An A4 sheet of 0.2 mm braille paper must be held flat by its margins while a punch embosses it, and released by hand afterwards; this loose part lies on top of it and is drawn down by eight magnets under the paper. From the sheet's middle, the magnets lie at 100.5 mm to each side and at 44 and 132 mm to front and rear, the dots reach 93.4 mm to each side, 107.9 mm to the front and 141.1 mm to the rear, and the surrounding nest measures 211 x 298 mm with a finger notch at the middle of its front edge. A foot passes 1.8 mm above the paper, the withdrawing punch can tug at the sheet with 6 N, and 40 are needed yearly.

Magnets must pull it, so it is mild steel, DC01, laser-cut flat and painted against rust. At 0.8 mm thick it leaves 1 mm under the passing foot.

The outline is that of the sheet, 210 x 297 mm, so it drops into the same nest with 0.5 mm all round. The window leaves side bars of 9 mm, whose middles lie right over the magnets at 100.5 mm. The inner edges stay 2.6 mm from the outermost dots.

At the rear only 7.4 mm of margin exists, so that bar is 6 mm and clears the last row by 1.4 mm. The front margin is wide, and there the bar is 20 mm: the finger lifts the frame at its middle, and a narrow bar would bend. Corners have 2 mm radii.

The part in OpenSCAD (millimetres):

```openscad
// Sheet frame. The magnets draw it onto all four margins of the sheet.

$fn = 96;

EDGE_R = 2;
SHEET_W = 210;
SHEET_D = 297;
// the sheet frame's thickness, and its side, front and rear bars
HOLD_T = 0.8;
HOLD_BARS = [9, 20, 6];

across = SHEET_W - 2 * HOLD_BARS[0];
along = [HOLD_BARS[1] - SHEET_D / 2, SHEET_D / 2 - HOLD_BARS[2]];

module rounded_rectangle(width, depth, r) {
    offset(r = r)
        square([width - 2 * r, depth - 2 * r], center = true);
}

module frame() {
    linear_extrude(height = HOLD_T)
        difference() {
            rounded_rectangle(SHEET_W, SHEET_D, EDGE_R);
            translate([0, (along[0] + along[1]) / 2])
                rounded_rectangle(across, along[1] - along[0], EDGE_R);
        }
}

frame();
```
